Please cover the live terminals of a mains inlet inside a table's lifting column. Moving gears and 24 V leads pass close by, and a loose wire must not reach them. It's 230 V, so the cover mustn't feed a fire.

Datum: the inner face of the column's wall, on its centreline, at the top of the 6 mm floor plate. x points inward. The inlet's body is 47 mm wide and 27 mm high, centred 27 mm up. Its terminals end at x = 27, and the leads sit on them with flag receptacles, which turn off sideways. The leads leave through the floor at x = 17, y = 0. The floor plate has two 3.4 mm holes at x = 26, y = ±21, reached from below.

When the column is down on its metal stops, other parts leave you a space 33.5 mm deep, 60 mm wide and 48 mm high. We make 200 tables a year and won't buy a mould for this.

The column's wall and the floor plate already close two sides, so the hood is a box open toward the wall and below. It measures 31.5 x 54 x 44 mm with 2 mm walls. Inside, that leaves 2.5 mm beyond the terminals and about 1.5 mm beside and above the inlet's body.

It is printed in flame-retardant ABS V0, which needs no tool at 200 a year. The far wall is flat and lies on the printer's bed, so the screw blocks grow from it and nothing needs support. With the top down, they would start in mid-air, 30 mm above it.

Two blocks, 8 x 9 x 12 mm, stand in the far corners over the floor's holes. Each has a 2.3 mm pilot, 10 mm deep, for a 2.9 mm tapping screw from below. The blocks end 12 mm up, just under the inlet's body, and leave the middle of the floor free for the leads.

The part in FreeCAD (millimetres):

```python
"""Inlet hood. Open below, and toward the outer tube's wall at x = 0."""

import FreeCAD as App
import Part
from FreeCAD import Vector

SIDES = (-1, 1)
OUTER = (130, 170)
WALL = 5
HOOD, HOOD_WALL, HOOD_X = (31.5, 54, 44), 2, WALL - OUTER[0] / 2  # shuts the mains terminals off from the drive
HOOD_SCREWS = [(-34, s * 21) for s in SIDES]

deep, wide, high = HOOD
screws = [(x - HOOD_X, y) for x, y in HOOD_SCREWS]

cavity = Part.makeBox(
    deep - HOOD_WALL, wide - 2 * HOOD_WALL, high - HOOD_WALL, Vector(0, HOOD_WALL - wide / 2, 0)
)
posts = [Part.makeBox(8, 9, 12, Vector(x - 8 / 2, y - 9 / 2, 0)) for x, y in screws]
holes = [Part.makeCylinder(1.15, 10, Vector(x, y, 0)) for x, y in screws]

hood = Part.makeBox(deep, wide, high, Vector(0, -wide / 2, 0)).cut(cavity)
hood = hood.multiFuse(posts).removeSplitter().cut(holes)

result = hood
Part.show(result)
```
